The tool of a demolition robot is tilted by a rocker and a link. Four of the linkage's pins are each held in a pair of steel side plates, and this part seats one end of such a pin. Distances are from the arm's middle plane.

- Side plate: 85 to 105 mm, weldable, hole cut to suit.
- Inside, a bronze thrust collar ends at 84 mm. Round it lies an O-ring, 66 mm outside, that needs a flat face at 85 mm to seal on.
- Pin: 39.8 mm diameter, length made to suit. It does not turn in this part.
- Outside, the pin's head or cap (54 mm) bears on the part. A stop of 10 x 30 mm is welded beside the head, starting 21.5 mm from the axis.
- Load: 75 kN per pin with the cylinder stalled, so 37.5 kN here, with hammering from a breaker.
- 800 a year.

The 20 mm side plate alone would carry 37.5 kN on 40 x 20 mm, or 47 N/mm², with the breaker hammering on it. A sleeve 34 mm long bears on 32 mm between the chamfers of its bore, and brings that down to 29. All the extra length goes outward: the inner end is flush with the plate at 85 mm, where the O-ring needs its face, and the outer end stands 14 mm proud, with room for a weld round it.

The outside diameter is 75 mm. The O-ring needs 66 mm of flat face, and the corners of the pin's stop lie 35 mm from the axis, so both fit within the chamfered edge.

I turn it from S355 round bar, which welds to the plate without preheating at this size. Welding distorts the pair, so I leave the bore at 37 mm, and it is line-bored through both to the drawn 40 mm and chamfered afterwards.

The model, in CadQuery:

```python
"""Linkage boss, as finished after line-boring.

z = 0 is its inner end, 85 mm from the arm's middle plane; z points outward.
"""

import cadquery as cq

LINKAGE_Y = (85, 105)
BOSS_PROUD = 14
SMALL_PIN = 40
SMALL_BOSS = 75


def sleeve(outside, bore, start, end, lead=1):
    """A turned ring with lead-in chamfers."""
    return (
        cq.Workplane("XY", origin=(0, 0, start))
        .circle(outside / 2)
        .circle(bore / 2)
        .extrude(end - start)
        .faces("<Z or >Z")
        .edges()
        .chamfer(lead)
    )


outside = SMALL_BOSS
pin = SMALL_PIN
inner = LINKAGE_Y[0]
faces = LINKAGE_Y

result = sleeve(outside, pin, 0, faces[1] + BOSS_PROUD - inner)
```
